Two of these, face to face, carry 100 A across a busbar joint, gripping a blade at each end. Datum: joint centre, x along, y backward, and the contact face, in mm.

- Blades: 2.5 thick, round-edged, from x = ±31.5 outward, front edge at y = 0.7. The pair slides onto them from the front.
- Springs, 13.5 wide and centred at x = ±35.5, press at y = 3.5 with about 30 N. Each wraps the front of the pair and needs something to keep it in place.
- The carrier's floor lies at y = 5.4 between x = ±28.5, and its end walls at x = ±42.5.
- Ribs push on the front edge at y = -5, between x = ±25.
- A 1.9 thick spreader lies between the plates from y = -2 back to the floor, within x = ±27.5. Without blades, the plates must rest flat on it.
- 4 A/mm² at most; 40,000 a year.

Half the current, 50 A, needs at least 12.5 mm². Copper 1.5 mm thick and 10 mm wide in the middle gives 15 mm², or 3.3 A/mm². Stamping suits 40,000 a year, and silver plating keeps the contact resistance low.

The plate is 84 mm long, so it overlaps each blade by 10.5 mm and clears the carrier's end walls by 0.5. Beyond x = ±29.5 it widens into a jaw that passes the carrier's floor. The jaw's rear edge is bent out by 20 degrees over 4 mm, so that a pair opens like a funnel onto the blade's round edge.

At the front each jaw keeps a heel 1.8 mm proud of the middle, which sits in the bow of the spring.

The middle reaches back to y = 5, past the springs' line at 3.5. Their force then falls within the face that rests on the spreader, and empty jaws don't tip shut. Inside corners have a 0.6 mm radius.

The model, in CadQuery:

```python
"""Bridge plate. Its contact face is z = 0; two of them, face to face, make a bridge with a flared jaw at each end."""

import math

import cadquery as cq

THICK = 20
BRIDGE_T, BRIDGE_X, BRIDGE_Y = 1.5, 42, (-5, 5)             # the middle reaches past the springs' line, so that empty jaws lie flat on the spreader
JAW_X, JAW_Y, JAW_R, JAW_FLARE = 29.5, (-6.8, 6), 0.6, (4, 20)    # the flare's length and angle


def jaw_section():
    """The section of the bent strip; the bend's inner radius is the strip's thickness."""
    length, angle = JAW_FLARE[0], math.radians(JAW_FLARE[1])
    sin, cos = math.sin(angle), math.cos(angle)
    inner, outer = BRIDGE_T, 2 * BRIDGE_T
    bend_y = JAW_Y[1] - (inner + outer) / 2 * math.tan(angle / 2)
    end_y, end_z = JAW_Y[1] + length * cos, BRIDGE_T / 2 + length * sin
    dy, dz = BRIDGE_T / 2 * sin, BRIDGE_T / 2 * cos
    return (
        cq.Workplane("YZ")
        .moveTo(JAW_Y[0], 0)
        .lineTo(bend_y, 0)
        .tangentArcPoint((bend_y + outer * sin, outer - outer * cos), relative=False)
        .lineTo(end_y + dy, end_z - dz)
        .lineTo(end_y - dy, end_z + dz)
        .lineTo(bend_y + inner * sin, outer - inner * cos)
        .tangentArcPoint((bend_y, BRIDGE_T), relative=False)
        .lineTo(JAW_Y[0], BRIDGE_T)
        .close()
    )


cuts = (
    cq.Workplane("XY")
    .pushPoints([
        (0, BRIDGE_Y[1] + THICK / 2),
        (0, BRIDGE_Y[0] - THICK / 2),                   # leaves a heel in the bow of each spring
    ])
    .rect(2 * JAW_X, THICK)
    .extrude(THICK)
    .edges("|Z")
    .fillet(JAW_R)
)

plate = jaw_section().extrude(BRIDGE_X, both=True).cut(cuts)

result = plate
```
